- Job: guide one bolt of a shear's hold-down, and take the upper end of the spring that pulls the bolt down.
- Datum: the bolt's vertical axis, and the underside of the 10 mm shoulder plate that the boss hangs from.
- The plate has a 34 mm hole on this axis, which serves as an oil cup.
- A bronze bush, 32 mm outside and 60 mm long, is pressed in. The 25 mm bolt slides in it by up to 6 mm at each stroke, 34 times a minute.
- The spring surrounds the bolt: 54 mm outside, 9 mm wire. Its upper end bears 60 mm below the plate.
- Spring force at most 33 mm x 80 N/mm = 2.6 kN, upward.
- Room: flat walls 35 mm to the left and right of the axis, and a guide bar 37 mm behind it.
- Both bolts must slide parallel after the frame has been welded.
- Yearly need: 120.

A bush in the 10 mm shoulder plate alone would let the bolt tilt. A boss under the plate gives it 60 mm of guidance, 2.4 times the bolt's diameter.

- **54 mm outside:** the same as the spring, so the last coil, which lies between 36 and 54 mm, rests on solid steel all round. It leaves 8 mm to the walls on either side.
- **32 mm bore:** the wall is 11 mm thick, stiff enough to hold the pressed-in bush round. Inside the plate's 34 mm hole, the upper faces of boss and bush are the floor of the oil cup.
- **Welded under the plate:** the spring pushes the boss up against the plate, so the weld only has to keep it in place.

It is turned from S235 bar, which welds well, with the bore left 2 mm small. The seat is bored with the whole frame after welding, so both bolts end up parallel.

The part in CadQuery (millimetres):

```python
"""Spring boss, from its lower end, on which the spring bears. Its top, z = 60, lies against the underside of the shoulder plate."""

import cadquery as cq

BOSS_L = 60
BOLT_BUSH_D = 32
SPRING_D = 54
EDGE = 0.5

boss = (
    cq.Workplane("XY")
    .circle(SPRING_D / 2)
    .extrude(BOSS_L)
    .faces("<Z or >Z")
    .edges()
    .chamfer(EDGE)
    .faces(">Z")
    .workplane(origin=(0, 0, BOSS_L))
    .hole(BOLT_BUSH_D)
)

result = boss
```
